A calf support has to slide 45 mm along a strut and lock there; this part links the aluminium cuff to the strut. Distances run along the strut from its hinge. The strut is flat steel, 20 × 6 mm, with a 6.2 mm slot whose end centres lie at 90 and 165 mm. It steps toward the leg at 66 mm, so there is no room closer in. The part lies on the strut's leg side and is locked by an M6 thumb screw with a 14 mm stud, put through the slot from the other side. It must not swivel. In the setting 10 mm from the shortest, the cuff's flat back, 26 mm wide and 58 mm long, is centred at 213 mm. A leaning leg loads the cuff with 50 N either way. We need 3,000 a year.

A flat bar does this job, laser-cut from 8 mm 6061-T6, then reamed and tapped. Aluminium lets the cuff be welded straight on.

Two points in the slot stop it swivelling: a 6 mm pin, pressed into a hole reamed 0.02 mm under size, and the thumb screw. The slot is 75 mm between end centres and the travel 45 mm, so the two stand 30 mm apart and also act as the end stops. They lie at 100 and 130 mm.

The thickness comes from the screw: a 14 mm stud less 6 mm of strut leaves 8 mm of thread. Strength is ample. 50 N at 83 mm from the screw is 4.2 Nm, about 20 MPa across the tapped hole.

The bar is 26 mm wide, like the cuff's back, and runs from 82 to 240 mm. At the shortest setting its inner end stands at 72 mm, 6 mm clear of the strut's step. The corners are rounded at 3 mm.

The model, in build123d:

```python
"""Cuff rod."""

import math
from build123d import *

PIN_PRESS = 0.02
CUFF_ROD = (82, 240)
CUFF_ROD_W = 26
CUFF_ROD_T = 8
CUFF_PIN_X = 100
CUFF_KNOB_X = 130


def sin(angle):
    return math.sin(math.radians(angle))


def tan(angle):
    return math.tan(math.radians(angle))


def outline(points, plane=Plane.XY):
    """A closed outline. A third number rounds that corner, or chamfers it if negative."""
    corners = []
    for before, here, after in zip([points[-1], *points], points, [*points[1:], points[0]]):
        p, size = Vector(*here[:2]), here[2] if len(here) > 2 else 0
        back, on = (Vector(*before[:2]) - p).normalized(), (Vector(*after[:2]) - p).normalized()
        half = back.get_angle(on) / 2
        reach = size / tan(half) if size > 0 else -size
        crown = p + (back + on).normalized() * (size / sin(half) - size) if size > 0 else None
        corners.append((p + back * reach, crown, p + on * reach))
    with BuildSketch(plane) as sketch:
        with BuildLine():
            for (start, crown, end), following in zip(corners, [*corners[1:], corners[0]]):
                if crown is not None:
                    ThreePointArc(start, crown, end)
                elif start != end:
                    Line(start, end)
                Line(end, following[0])
        make_face()
    return sketch.sketch


def through(places, diameter, plane=Plane.XY):
    with Locations(plane), Locations(*places):
        Hole(diameter / 2, 400)


half = CUFF_ROD_W / 2
with BuildPart() as part:
    extrude(outline([(CUFF_ROD[0], -half, 3), (CUFF_ROD[1], -half, 3), (CUFF_ROD[1], half, 3), (CUFF_ROD[0], half, 3)]), CUFF_ROD_T)
    through([(CUFF_PIN_X, 0)], 6 - PIN_PRESS)
    through([(CUFF_KNOB_X, 0)], 6)

result = part.part
```
